I want a mount for a small pump motor under the plastic lid of a watertight housing, without any screw passing through the lid. The motor's face is the datum. It has a 12.9 mm pilot and two M3 holes 25 mm apart, and the can is 38.5 mm across. The lid offers two posts, 56 mm apart on the same line as the motor's holes, for 2.9 mm screws from below. Its sleeve, 17.4 mm across, comes down round the pilot and must have something flat to sit on. The motor weighs 245 g, stalls at 0.25 N m and gives off about 9 W, which should not all go into the plastic at the pilot. The air inside is dry. We build 50,000 a year.

A flat plate between motor and lid does it. The motor's screws go in from above before the plate is hung, so their heads end up inside the sealed room. I stamp it from galvanised strip, which needs no further coating in dry air, and steel spreads the heat better than a plastic bracket.

It is 68 x 28 mm and 1.52 mm thick, long enough that the outer screws clear the can. A 13.2 mm hole passes the pilot, and four 3.4 mm holes take the screws. At stall each outer screw holds 0.25 N m / 56 mm = 4.5 N.

The motor's weight, 1.2 N a side at 15.5 mm, puts about 3 MPa in the plate beside the pilot's hole. A 50 g knock would make that about 160 MPa, so I want a drop test. All holes and the outline are cut in one die, and tumbling takes off the burrs.

The part in OpenSCAD (millimetres):

```openscad
// Motor plate.

$fn = 96;

eps = 0.01;
motor_pilot = 13;
motor_holes = 25;
plate_l = 68;
plate_w = 28;
plate_t = 1.52;
plate_holes = 56;
plate_hole_d = 3.4;
plate_r = 4;
motor_screws = [for (side = [1, -1]) [0, side * motor_holes / 2]];
plate_screws = [for (side = [1, -1]) [0, side * plate_holes / 2]];

module rounded_rectangle(size, r) {
    offset(r = r)
        square([size[0] - 2 * r, size[1] - 2 * r], center = true);
}

// Keeps the motor's screws inside the sealed room, and spreads its heat
module plate() {
    difference() {
        linear_extrude(height = plate_t)
            rounded_rectangle([plate_w, plate_l], plate_r);
        translate([0, 0, -eps])
            cylinder(h = plate_t + 2 * eps, r = motor_pilot / 2 + 0.1);
        for (p = concat(motor_screws, plate_screws))
            translate([p[0], p[1], -eps])
                cylinder(h = plate_t + 2 * eps, d = plate_hole_d);
    }
}

plate();
```
